- The part is one side of a ladder's leg section, hinged at the top and standing on a cross bar at the bottom.
- Measure from the hinge pivot, which lies 32 mm off the stile's centre line.
- Top: a hinge arm 52.4 x 21.6 mm enters as far as 122 mm. Its 6 mm rivets are at 70 and 96 mm (15.5 mm off the centre line, toward the pivot) and at 86 and 112 mm (15.5 mm the other way). Round covers of 47 mm radius turn at the pivot. The lock's pawl, 25.6 mm wide across the ladder, slides out through them as far as 56.4 mm, and the tube must stay clear of it.
- Rungs: at 140, 420 and 700 mm, 27.2 mm square with 5.5 mm corners, shoulders 26.5 mm apart.
- Bottom: the bar's middle is at 856 mm. It measures 58 mm along the leg and 20 mm across, with 5 mm corners. Two M6 screws cross it 12 mm either side of its middle.
- The floor is 54 mm beyond the bar's middle.
- Loads: 190 Nm of bending at a rung, 735 N down into the bar.
- Wet sites; 200,000 a year; no tube punch.

The bar has to carry the leg without its screws taking the weight. I cut an open notch 58 mm deep in the end of the tube, so that the notch's root sits on the bar. It is 20.3 mm wide, and the two screws pass through the narrow faces and draw the prongs shut over the 0.3 mm of play. Their 6.6 mm holes are the medium fit for M6.

The body is extruded 6063-T6, 56 x 26.5 mm with a 1.4 mm wall. At a rung hole 190 Nm gives just under 60 MPa against a yield of 170, so the corners need no extra metal. Low ribs inside guide the hinge arm and thicken the wall to 2.15 mm where the rivets bear.

The tube runs from 58 to 885 mm, flush with the bar's lower edge and well off the floor. Rung holes and notch are routed; their corners of 5.5 and 5.2 mm leave room for a 10 mm cutter.

CAD program (CadQuery, mm):

```python
"""Leg stile. x runs down the leg from the hinge pivot; y = 0 is the stile's centre line, and the pivot lies at y = -32."""

import math

import cadquery as cq

PITCH = 280
RUNGS = [PITCH / 2 + k * PITCH for k in range(3)]
WALL = 1.4  # of stiles, rungs and bars
STILE_D, STILE_W, STILE_R = 56, 26.5, 3
BAND_W, BAND_H, BAND_SLOPE = 6, 0.3, 20  # raised edges of the stile's wide faces
PAD_W, PAD_H, PAD_Y = 10, 0.75, 15.5  # inner ribs that guide the hinge's arm and give the rivets their bearing
STILE_START = 58
RUNG_HOLE, RUNG_HOLE_R = 27.2, 5.5  # under the rung's shoulders
RIVET_HOLE = 6.2
LEG_RIVETS = [(70, -PAD_Y), (96, -PAD_Y), (86, PAD_Y), (112, PAD_Y)]
BAR_H = 58
BAR_W = 20
BAR_R = 5
BAR_AT = 856
LEG_END = BAR_AT + BAR_H / 2
NOTCH_W, NOTCH_R = BAR_W + 0.3, BAR_R + 0.2  # the bar sits on the notch's root, and the bolts draw its two prongs shut on it
BOLT_HOLE = 6.6
BOLTS = (-12, 12)


def tube(width, height, radius, length):
    """Solid bar along the stile, with rounded corners."""
    return (
        cq.Workplane("YZ", origin=(STILE_START, 0, 0))
        .rect(width, height)
        .extrude(length)
        .edges("|X")
        .fillet(radius)
    )


def strips(y, z, width, height, slope, length):
    """Pair of trapezoidal strips, at z and -z, that narrow towards the stile's middle."""
    inset = height / math.tan(math.radians(slope))
    strip = (
        cq.Workplane("YZ", origin=(STILE_START, 0, 0))
        .polyline([
            (y - width / 2, z),
            (y + width / 2, z),
            (y + width / 2 - inset, z - height),
            (y - width / 2 + inset, z - height),
        ])
        .close()
        .extrude(length)
    )
    return strip.union(strip.mirror("XY"))


def stile(end, rivets):
    length = end - STILE_START
    bore = tube(STILE_D - 2 * WALL, STILE_W - 2 * WALL, STILE_R - WALL, length)
    for y in (PAD_Y, -PAD_Y):
        bore = bore.cut(strips(y, STILE_W / 2 - WALL, PAD_W, PAD_H, 45, length))
    rung_holes = (
        cq.Workplane("XY")
        .pushPoints([(x, 0) for x in RUNGS])
        .box(RUNG_HOLE, RUNG_HOLE, 2 * STILE_W)
        .edges("|Z")
        .fillet(RUNG_HOLE_R)
    )
    rivet_holes = cq.Workplane("XY").pushPoints(rivets).circle(RIVET_HOLE / 2).extrude(STILE_W, both=True)
    return (
        tube(STILE_D, STILE_W + 2 * BAND_H, STILE_R, length)
        .cut(strips(0, STILE_W / 2 + BAND_H, STILE_D - 2 * BAND_W, BAND_H, BAND_SLOPE, length))
        .cut(bore)
        .cut(rung_holes)
        .cut(rivet_holes)
    )


notch = (
    cq.Workplane("XY", origin=(LEG_END, 0, 0))
    .box(2 * BAR_H, NOTCH_W, 2 * STILE_W)
    .edges("|Z")
    .fillet(NOTCH_R)
)
bolt_holes = (
    cq.Workplane("XZ")
    .pushPoints([(BAR_AT + x, 0) for x in BOLTS])
    .circle(BOLT_HOLE / 2)
    .extrude(STILE_D, both=True)
)

result = stile(LEG_END, LEG_RIVETS).cut(notch).cut(bolt_holes)
```
